Please design the outer covering of the two rear legs of a 7 g vibrating toy insect. A solid copper core of 0.8 mm runs through it, follows your path and takes the load; it stops 0.3 mm short of each foot.

Datum: the middle of the panel's rear lower edge. The panel's underside is flat, 22 mm wide and 14.5 mm above the table, and the legs hang from it. Ahead of the edge a weight spins about the centre line, 3 mm below the panel, with a radius of 2 mm; its rear end is 6.75 mm from the edge. The feet may reach 25 mm to either side and 5 mm behind the edge.

Worst load on one foot is 0.17 N, at 100 Hz. The legs must keep their lean, must not scratch varnish, and must bend back by hand. Yearly need: 200 pairs.

Both legs are one length of PVC-insulated wire, 1.4 mm over the insulation, cut and bent together with its core. One piece across the body leaves a single thing to hold while the hot melt sets.

A straight bar could roll in that glue, so I bend a V into it, 10 mm wide and 2.7 mm deep, which lies flat on the panel. It sets the lean and locks the wire by shape. The bar sits 4 mm ahead of the edge, clear of the weight. The V points to the rear: pointing forward, it would foul the weight. As placed, it ends 0.6 mm inside the edge.

Each leg turns down through a 3 mm bend and a gentle 20 mm bow, then runs straight. Leaning 23° back, the feet stand 43 mm apart and 1.7 mm behind the edge. They are cut square, and the PVC is then drawn 0.3 mm past the copper, so only plastic meets the varnish.

CAD program (CadQuery, mm):

```python
"""Rear legs, drawn lying in XY. The origin is the middle of the cross bar's centre line, 4 mm ahead of the panel's rear edge and 0.7 mm below its underside.
Turned 113 degrees about X they stand as placed, with +z up and +y to the rear. The y in REAR is the bar's place behind the panel's middle, 22 mm ahead of that edge; the shape does not use it."""

import math
import cadquery as cq

PANEL_Z = 14.5  # underside above the table
WIRE_D = 1.4
CORE_D = 0.8
WIRE_Z = PANEL_Z - WIRE_D / 2  # every wire lies directly on the board
HIP_R, BOW_R = 3, 20
KINK_W, KINK_R = 10, 2  # a V in each cross bar lies flat on the board: it sets the rake, and keys the pair in its glue
REAR = dict(y=18, bar=18.8, kink=3, hip=31, bow=33, rake=23)


def bar_line(legs, length):
    """Centre line of a cross bar, in the frame of its legs: the V stands out of their plane, so that it lies level when they lean by the rake."""
    rake = math.radians(legs["rake"])
    corner = (0, -legs["kink"] * math.sin(rake), -legs["kink"] * math.cos(rake))
    points = [(-length / 2, 0, 0), (-KINK_W / 2, 0, 0), corner, (KINK_W / 2, 0, 0), (length / 2, 0, 0)]
    return cq.Wire.makePolygon([cq.Vector(*p) for p in points]).fillet(KINK_R)


def legs_line(legs):
    """Centre line of a pair of legs, which lie in XY with the feet toward -y. The shins end where their cut rims meet the table."""
    bar = bar_line(legs, legs["bar"])
    a = math.radians(legs["hip"])
    b = math.radians(legs["hip"] + legs["bow"])
    x0 = legs["bar"] / 2
    x1, y1 = x0 + HIP_R * math.sin(a), -HIP_R * (1 - math.cos(a))
    x2, y2 = x1 + BOW_R * (math.sin(b) - math.sin(a)), y1 - BOW_R * (math.cos(a) - math.cos(b))

    upright = math.cos(math.radians(legs["rake"]))
    fall = math.sin(b) * upright
    height = WIRE_Z + y2 * upright - WIRE_D / 2 * math.sqrt(1 - fall**2)
    shin = height / fall
    x3, y3 = x2 + shin * math.cos(b), y2 - shin * math.sin(b)

    left = [
        cq.Edge.makeLine(cq.Vector(-x3, y3, 0), cq.Vector(-x2, y2, 0)),
        cq.Edge.makeTangentArc(cq.Vector(-x2, y2, 0), cq.Vector(math.cos(b), math.sin(b), 0), cq.Vector(-x1, y1, 0)),
        cq.Edge.makeTangentArc(cq.Vector(-x1, y1, 0), cq.Vector(math.cos(a), math.sin(a), 0), cq.Vector(-x0, 0, 0)),
    ]
    right = [
        cq.Edge.makeTangentArc(cq.Vector(x0, 0, 0), cq.Vector(1, 0, 0), cq.Vector(x1, y1, 0)),
        cq.Edge.makeTangentArc(cq.Vector(x1, y1, 0), cq.Vector(math.cos(a), -math.sin(a), 0), cq.Vector(x2, y2, 0)),
        cq.Edge.makeLine(cq.Vector(x2, y2, 0), cq.Vector(x3, y3, 0)),
    ]
    foot = cq.Plane(origin=(-x3, y3, 0), xDir=(0, 0, 1), normal=(math.cos(b), math.sin(b), 0))
    return cq.Wire.assembleEdges([*left, *bar.Edges(), *right]), foot


line, foot = legs_line(REAR)
outer = WIRE_D
inner = CORE_D

result = cq.Workplane(foot).circle(outer / 2).circle(inner / 2).sweep(line)
```
